28,200 a year: the hinge pin for a model excavator's steel track.

Every hinge has a straight 2.6 mm bore through the links of two neighbouring shoes, 15.6 mm over the outer faces. The outer links are 2 mm thick each. The pin has to stay in while the track runs, and an owner must be able to take out any one of them with hand tools to change a shoe.

Room is tight at the ends. Measured from the middle of the chain, nothing may reach beyond 10.5 mm on either side, where the next shoe's lip begins. Roller flanges pass 3 mm from the pin's axis, just outside the links.

Each hinge turns by up to 33° as it goes round the wheels. It carries 94 N at the motor's peak torque, and 168 N when a stone jams the track. It runs dry in wet sand and gravel.

Numbers like these call for heading from wire: the head is formed in one blow, with no bar turned to waste. Then only a groove and a chamfer remain to be cut. Stainless 304 heads well and won't rust into its bore, which matters if owners are to get pins out again.

The pin is 2.5 mm in diameter, 0.1 mm loose in its bore. At 168 N, two shear planes of 4.9 mm² see 17 MPa. In the outer links the pressure is 168 / (2 × 2 × 2.5) = 17 MPa. Wear in dry grit, not strength, will end its life.

The head is 4.2 mm across and 1 mm high, so it passes 0.9 mm under the roller flanges. At the other end a groove, 1.9 mm in diameter and 0.55 mm wide, takes a standard E-clip. It starts 16 mm below the head, which gives the links 0.4 mm of play. With its 1.2 mm tail the pin ends just inside the lip.

CAD program (build123d, mm):

```python
"""Track pin. Its head stands on z = 0, the outer face of the links; the middle of the chain is at z = -7.8."""

from build123d import *

LEAD_IN = 0.3
RAIL_GAP, LINK_T, LINK_PLAY = 7, 2, 0.3
CHAIN_W = RAIL_GAP + 2 * (2 * LINK_T + LINK_PLAY)
PIN_D = 2.5
PIN_HEAD_D, PIN_HEAD_H, PIN_HEAD_R, PIN_PLAY, PIN_TAIL = 4.2, 1, 0.4, 0.4, 1.2
CLIP_GROOVE = 1.9
CLIP_SLOT = 0.55


def outline(corners):
    """A face through the corners (x, y), or (x, y, radius) where one is rounded."""
    area = sum(a[0] * b[1] - b[0] * a[1] for a, b in zip(corners, [*corners[1:], corners[0]]))
    with BuildSketch() as sketch:
        Polygon(*[c[:2] for c in (corners if area > 0 else corners[::-1])], align=None)
        for x, y, radius in (c for c in corners if len(c) == 3):
            fillet(sketch.vertices().sort_by_distance((x, y, 0))[0], radius)
    return sketch.sketch


PIN_GRIP = CHAIN_W + PIN_PLAY
PIN_L = PIN_GRIP + CLIP_SLOT + PIN_TAIL

with BuildPart() as pin:
    with BuildSketch(Plane.XZ):
        add(outline([(0, PIN_HEAD_H), (PIN_HEAD_D / 2, PIN_HEAD_H, PIN_HEAD_R), (PIN_HEAD_D / 2, 0), (PIN_D / 2, 0), (PIN_D / 2, LEAD_IN - PIN_L), (PIN_D / 2 - LEAD_IN, -PIN_L), (0, -PIN_L)]))
        with Locations((CLIP_GROOVE / 2, -PIN_GRIP)):
            Rectangle(PIN_D, CLIP_SLOT, align=(Align.MIN, Align.MAX), mode=Mode.SUBTRACT)
    revolve(axis=Axis.Z)

result = pin.part
```
